This is the left half of the back of a rigid corset that carries a powered leg frame, made to one wearer's body scan, two a year. The datum is the centre of the hip seat, 182 mm left of the body's middle plane. The trunk is about 340 mm wide at the hips, 325 at the waist and 385 at the chest, plus 4 mm of lining.

Six M6 screws in steel sleeves 10 mm across, 24 mm fore and aft at heights -16, 0 and +16, clamp an outer band 54 mm wide to an inner backing plate of 60 x 54 mm, whose outer face is 4 mm inside the seat. The joint passes 60 Nm sideways. Strap studs with M4 screws stand about 55 below and 70 ahead, 15 above and 45 ahead, 90 above and 10 ahead, and 170 above and 45 behind. The front shell overlaps the side by 22 mm, on an M4 stud 175 above and 25 ahead. Rivets of 4 mm, 20 mm from the middle seam, hold the band at heights -15 and +15 and a stay across the seam at about 125 and 255.

Each corset fits one body, so a mould would serve once. I print the shell in PA12 from the scan and paint it. Halving the back and laying it aslant lets it fit a smaller build chamber.

The wall is 4 mm. At the side it lies 5 mm inside the front shell's outer face, which leaves 1 mm between the shells where they overlap.

Nylon creeps under a tight screw. The hip seat is therefore a flat pad with six 10.4 mm holes, through which the steel sleeves carry the clamping force from band to backing plate. A pocket of 61 x 55 mm inside locates that plate and leaves 4 mm of nylon between the metal parts.

Small flat pads carry the strap studs, each with a hole for a threaded M4 insert, because a screw thread in a 4 mm nylon wall would soon strip. The rivets for band and stay get pads too, with flats inside for their heads.

The part in CadQuery (millimetres):

```python
"""Corset back left. Half of the back shell, with the pad of the hip seat.
It is drawn as worn, x to the wearer's left, y to the rear and z up, with the brief's datum at (182, 0, 1141).
BACK_FRAME then turns it aslant for printing, which takes the datum to about (131, 148, 21)."""

import math
import cadquery as cq

CORSET = [(990, -187, 187, -127, 134, 2.6), (1040, -187, 187, -124, 134, 2.6), (1110, -185, 185, -116, 128, 2.6),
          (1190, -175, 175, -106, 122, 2.5), (1260, -186, 186, -106, 134, 2.5), (1315, -203, 203, -101, 146, 2.6),
          (1370, -205, 205, -88, 150, 2.6), (1440, -201, 201, -62, 150, 2.6)]
FRONT_SEAM = [(-96, 1040), (-80, 1060), (-69, 1104), (-52, 1161), (-18, 1243), (-24, 1300), (-24, 1338), (-8, 1375)]  # y, z
BACK_LOW = [(56, 1062), (70, 1042), (85, 1038), (105, 1022), (130, 1010), (180, 1010)]
BACK_HIGH = [(56, 1338), (80, 1338), (95, 1327), (108, 1352), (122, 1408), (145, 1433), (180, 1436)]
WALL, LAP_GAP, LAP_WIDTH = 4, 1, 22
BOSS_D = 11
RIVET_SPOT = 6.6
WEB = 2
CORSET_STRAP_W = 20
STRAP_LEAD = 8
HOOK_PITCH = 26
CHEST_STRAP_Z = 1316
CHEST_STRAP_SLOPE = 8
BAND_X, BAND_T, BAND_Z, BAND_W, BAND_FRONT = 182, 6, 1141, 54, -33  # the pelvic band
BASE_BOLTS, FLANGE_BOLTS = [(y, z) for y in (-24, 24) for z in (1125, 1157)], [(y, BAND_Z) for y in (-24, 24)]
BACKING_X, BACKING_T, BACKING_W, PAD_RIM, LIMITER_D = 170, 8, 60, 4, 10
BACK_STAY_T = 3
X, Z = cq.Vector(1, 0, 0), cq.Vector(0, 0, 1)


def sin(a):
    return math.sin(math.radians(a))


def cos(a):
    return math.cos(math.radians(a))


def tan(a):
    return math.tan(math.radians(a))


def point_of(place, x=0, y=0, z=0):
    return cq.Vector((place * cq.Location((x, y, z))).toTuple()[0])


def way_of(place, way):
    return point_of(place, *way.toTuple()) - point_of(place)


def rod(at, along, d, length, start=0.0):
    return cq.Solid.makeCylinder(d / 2, length - start, at + along * start, along)


class Strip:
    def __init__(self, place, runs, t):
        self.place, self.runs, self.t = place, runs, t  # runs: a flat length, a bend (angle, inner radius), a flat length, ...


def k_factor(radius, t):
    return 0.38 if radius <= t else 0.43 if radius <= 3 * t else 0.5


def allowance(angle, radius, t):
    return math.radians(abs(angle)) * (radius + k_factor(radius, t) * t)


def bend_centre(angle, radius, t):
    return radius + t if angle > 0 else -radius


def past_bend(angle, radius, t):
    """From the end of one flat to the start of the next; a positive angle folds up."""
    centre = bend_centre(angle, radius, t)
    return cq.Location((0, 0, centre)) * cq.Location((0, 0, 0), (0, 1, 0), -angle) * cq.Location((0, 0, -centre))


def flats(strip):
    """Each flat of a strip: where it starts in the blank, its length, and its place."""
    x, place, found = 0, strip.place, []
    for length, bend in zip(strip.runs[::2], [*strip.runs[1::2], None]):
        found.append((x, length, place))
        if bend:
            x, place = x + length + allowance(*bend, strip.t), place * cq.Location((length, 0, 0)) * past_bend(*bend, strip.t)
    return found


def blank_length(strip):
    return sum(flats(strip)[-1][:2])


def on(strip, x, y=0.0, z=0.0):
    """The place on a strip's underside of a point in its blank; a negative x counts back from the end."""
    x += blank_length(strip) if x < 0 else 0
    start, _, place = max((f for f in flats(strip) if f[0] <= x), key=lambda f: f[0])
    return place * cq.Location((x - start, y, z))


def strip_through(points, across, t, radius=None):
    """The strip whose underside runs through the points; without a radius its bends are as wide as they can be."""
    points = [cq.Vector(p) for p in points]
    legs = [b - a for a, b in zip(points, points[1:])]
    runs, used = [], 0
    for k, (a, b) in enumerate(zip(legs, legs[1:])):
        angle = round(math.degrees(math.atan2(b.dot(a.cross(across).normalized()), b.dot(a.normalized()))), 2)
        room = min(a.Length - 2 * STRAP_LEAD if k == 0 else a.Length / 2, b.Length - 2 * STRAP_LEAD if k == len(legs) - 2 else b.Length / 2) - 0.6 * t
        inner = radius or max(t, min(400, math.floor(room / tan(abs(angle) / 2) - t * (angle > 0))))
        reach = abs(bend_centre(angle, inner, t)) * tan(abs(angle) / 2)
        runs, used = runs + [a.Length - used - reach, (angle, inner)], reach
    return Strip(cq.Location(cq.Plane(points[0], legs[0], legs[0].cross(across))), runs + [legs[-1].Length - used], t)


def curve(pairs):
    """A smooth function through (x, value) pairs that never overshoots them."""
    xs, vs = zip(*pairs)
    rates = [(b - a) / (q - p) for a, b, p, q in zip(vs, vs[1:], xs, xs[1:])]
    slopes = [rates[0], *(2 * p * q / (p + q) if p * q > 0 else 0 for p, q in zip(rates, rates[1:])), rates[-1]]

    def value(x):
        k = min(max(sum(a <= x for a in xs) - 1, 0), len(rates) - 1)
        h = xs[k + 1] - xs[k]
        t = (x - xs[k]) / h
        return (1 - t) ** 2 * ((1 + 2 * t) * vs[k] + t * h * slopes[k]) + t * t * ((3 - 2 * t) * vs[k + 1] + (t - 1) * h * slopes[k + 1])
    return value


class Skin:
    """The outer face of a shell, through its rows, round a straight middle line."""

    def __init__(self, rows):
        self.sizes = [curve([(r[0], r[k]) for r in rows]) for k in range(1, 6)]
        self.middle = [curve([(r[0], (r[k] + r[k + 1]) / 2) for r in (rows[0], rows[-1])]) for k in (1, 3)]

    def point(self, turn, z, out=0.0):
        (x0, x1, y0, y1, n), (x, y), s, c = [f(z) for f in self.sizes], [f(z) for f in self.middle], sin(turn), cos(turn)
        a, b = x1 - x if s > 0 else x - x0, y - y0 if c > 0 else y1 - y
        u, v = abs(s / a) ** (n - 1) / a, abs(c / b) ** (n - 1) / b
        r = (abs(s / a) ** n + abs(c / b) ** n) ** (-1 / n) + out * math.hypot(u, v) / (u * abs(s) + v * abs(c))
        return cq.Vector(x + r * s, y - r * c, z)

    def seat(self, turn, z, out=0.0):
        """The place on the skin whose z stands square to it."""
        here = self.point(turn, z, out)
        along, up = self.point(turn + 0.1, z, out) - here, self.point(turn, z + 0.1, out) - here
        return cq.Location(cq.Plane(here, along, along.cross(up)))

    def band(self, z0, z1, turns=range(-180, 180, 3), out=0.0):
        return [self.point(turn, z0 + (z1 - z0) * k / 4, out) for turn in turns for k in range(5)]

    def gap(self, place, out=0.0):
        """How far the skin lies below a place."""
        for step in range(80):
            p = point_of(place, 0, 0, -step / 2)
            x, y = (f(p.z) for f in self.middle)
            q = self.point(math.degrees(math.atan2(p.x - x, y - p.y)), p.z, out)
            if math.hypot(p.x - x, p.y - y) <= math.hypot(q.x - x, q.y - y):
                return step / 2

    def shell(self, low, high, out=lambda turn: 0, inset=0.0, wall=lambda turn, z: WALL, step=8):
        """The wall between two trim lines, lofted through upright sections; out(turn) lifts or sinks it."""
        first, last, sections = low[0][0] + inset * (low[0][0] == 0), low[-1][0] - inset * (low[-1][0] == 180), []
        low, high, count = curve(low), curve(high), max(16, round((last - first) / step))
        for turn in (first + (last - first) * k / count for k in range(count + 1)):
            heights = [low(turn) + (high(turn) - low(turn)) * k / 11 for k in range(12)]
            outer, inner = ([self.point(turn, z, out(turn) - inside * wall(turn, z)) for z in heights] for inside in (0, 1))
            sections.append(cq.Wire.assembleEdges([
                cq.Edge.makeSpline(outer, parameters=list(range(12))), cq.Edge.makeLine(outer[-1], inner[-1]),
                cq.Edge.makeSpline(inner[::-1], parameters=list(range(12))), cq.Edge.makeLine(inner[0], outer[0])]))
        return cq.Solid.makeLoft(sections)


def tight_strip(points, normals, lead, tail, t, plane, fixed=None, radius=None):
    """A strip drawn tight round points, in a plane: one flat for each normal (degrees from the front, outward).
    It starts lead before it first touches and ends tail after it last does; fixed gives flats whose distance is set."""
    flat = [(p.x, p.y) for p in (plane.toLocalCoords(p) for p in points)]
    touch = [max(flat, key=lambda p: p[0] * sin(a) - p[1] * cos(a)) for a in normals]
    reach = [(fixed or {}).get(a, x * sin(a) - y * cos(a) + 0.3) for a, (x, y) in zip(normals, touch)]
    corners = [((p * cos(b) - q * cos(a)) / sin(a - b), (p * sin(b) - q * sin(a)) / sin(a - b)) for a, b, p, q in zip(normals, normals[1:], reach, reach[1:])]
    way = 1 if normals[1] > normals[0] else -1

    def end(k, more):
        a, along = normals[k], touch[k][0] * cos(normals[k]) + touch[k][1] * sin(normals[k]) + more * way
        return reach[k] * sin(a) + along * cos(a), along * sin(a) - reach[k] * cos(a)
    return strip_through([plane.toWorldCoords(p) for p in (end(0, -lead), *corners, end(-1, tail))], plane.zDir * way, t, radius)


INSERT_L = 5


def add_seats(body, skin, seats, out=0.0):
    """Pads on the shell in the making, each with its hole, and a flat inside for the rivet's head.
    A seat is (place, kind, size); kind: "rivet" or "insert"."""
    pads, cuts = [], []
    for place, kind, size in seats:
        at, down, d = point_of(place), way_of(place, -Z), BOSS_D + 2 * (size > 3)
        grip = INSERT_L if kind == "insert" else WALL
        pads.append(rod(at, down, d, max(grip, skin.gap(place, out) + 0.75 * WALL)))
        cuts.append([rod(at, down, d + 1, 0, -6), rod(at, down, size + {"rivet": 0.2, "insert": 1}[kind], 40, -1)])
        if kind == "rivet":
            cuts[-1].append(rod(at, down, RIVET_SPOT + 2 * (size - 3), 40, grip))
    body = body.union(cq.Workplane().newObject(pads))
    for k in range(3):
        if tools := [c[k] for c in cuts if len(c) > k]:
            body = body.cut(cq.Workplane().newObject(tools))
    return body


TRUNK = Skin(CORSET)
LAP = -(WALL + LAP_GAP)  # a shell that passes under another lies so much further in


def corset_strap(z, slope, normals, tail):
    plane = cq.Plane((0, 0, z), (cos(slope), 0, -sin(slope)), (sin(slope), 0, cos(slope)))
    near = [p for k in range(-4, 2) for p in TRUNK.band(z + 20 * k, z + 20 * k + 16, range(0, 96, 2))]
    return tight_strip([p for p in near if abs((p - plane.origin).dot(plane.zDir)) < CORSET_STRAP_W / 2 + 2], normals, STRAP_LEAD, tail, WEB, plane)


def chest_strap(over):
    """It falls toward the rear, passes over the lap stud and the side seam, and closes the top of the corset."""
    plane = cq.Plane((0, 0, CHEST_STRAP_Z), (1, 0, 0), (0, sin(CHEST_STRAP_SLOPE), cos(CHEST_STRAP_SLOPE)))
    near = [p for k in range(-1, 2) for p in TRUNK.band(CHEST_STRAP_Z + 20 * k, CHEST_STRAP_Z + 20 * k + 16, range(0, 96, 2))]
    return tight_strip([p for p in near if abs((p - plane.origin).dot(plane.zDir)) < CORSET_STRAP_W / 2 + 2] + over, (11, 38, 66, 90), STRAP_LEAD, 0, WEB, plane)


CORSET_STRAPS = {"Rib": corset_strap(1232, 0, (10, 38, 72), -4), "Waist": corset_strap(1176, 7, (6, 26, 50), -2), "Hip": corset_strap(1136, 16, (4, 20, 38), -2)}
LAP_SEAT = TRUNK.seat(73, CHEST_STRAP_Z)
CHEST_STRAP = chest_strap([point_of(LAP_SEAT, 0, 0, WALL)])
HOOK_RIVET = -6
HOOK_SEATS = [(on(s, HOOK_RIVET) * cq.Location((HOOK_PITCH, 0, WEB)), "insert", 4) for s in (*CORSET_STRAPS.values(), CHEST_STRAP)]


def pelvic_band():
    rear = TRUNK.band(BAND_Z - BAND_W / 2, BAND_Z + BAND_W / 2, out=LAP)
    line = tight_strip(rear, (90, 135, 180, 225, 270), 0, 0, BAND_T, cq.Plane.XY((0, 0, BAND_Z)), {90: BAND_X, 270: BAND_X}, 50)
    more = point_of(line.place).y - BAND_FRONT
    return Strip(line.place * cq.Location((-more, 0, 0)), [line.runs[0] + more, *line.runs[1:-1], line.runs[0] + more], BAND_T)


PELVIC_BAND = pelvic_band()
BAND_RIVETS = [(blank_length(PELVIC_BAND) / 2 - 20, y) for y in (-15, 15)]
BACK_STAY = strip_through([(0, TRUNK.point(180, z, LAP).y + 1.5, z) for z in (1410, 1325, 1250)], -X, BACK_STAY_T, 40)
BACK_STAY_RIVETS = [(x, -20) for x in (14, -14)]
BACK_SEATS = (HOOK_SEATS + [(LAP_SEAT * cq.Location((0, 0, -WALL)), "insert", 4)] + [(on(PELVIC_BAND, x, y), "rivet", 4) for x, y in BAND_RIVETS]
              + [(on(BACK_STAY, x, y), "rivet", 4) for x, y in BACK_STAY_RIVETS])
# the back lies aslant in its own frame, as it is printed
BACK_FRAME = cq.Location((0, 0, 0), (1, 0, 0), 40) * cq.Location((0, 0, 0), (0, 0, 1), 44) * cq.Location((0, 0, -1220))
SEAM_GAP = 0.25  # degrees each side of the middle


def beyond_seam(shift, y):
    """Seen from the side, what lies between the side seam, shifted along Y (forward if negative), and y."""
    seam = [(a + shift, z) for a, z in FRONT_SEAM]
    return (cq.Workplane("YZ", origin=(100, 0, 0))
            .spline(seam).lineTo(y, seam[-1][1]).lineTo(y, seam[0][1]).close())


low, high = BAND_Z - BAND_W / 2 - PAD_RIM, BAND_Z + BAND_W / 2 + PAD_RIM
shell = cq.Workplane(obj=TRUNK.shell(BACK_LOW, BACK_HIGH, lambda turn: LAP, SEAM_GAP))
shell = shell.cut(beyond_seam(-LAP_WIDTH, -200).extrude(130))
shell = add_seats(shell, TRUNK, BACK_SEATS, LAP)

pad = (cq.Workplane("XZ")
       .polyline([(BACKING_X + 3.5, low), (BAND_X, low), (BAND_X, high), (BACKING_X - 5, high)]).close()
       .extrude(BACKING_W / 2 + PAD_RIM, both=True)
       .edges("|Y and >X").fillet(2))
pocket = (cq.Workplane("YZ", origin=(BACKING_X + BACKING_T, 0, BAND_Z))
          .rect(BACKING_W + 1, BAND_W + 1).extrude(-20)
          .edges("|X").fillet(3))
bolt_holes = (cq.Workplane("YZ", origin=(BACKING_X, 0, 0))
              .pushPoints(BASE_BOLTS + FLANGE_BOLTS).circle((LIMITER_D + 0.4) / 2).extrude(30))
shell = shell.union(pad).cut(pocket).cut(bolt_holes)

result = cq.Workplane(obj=shell.val().moved(BACK_FRAME))
```
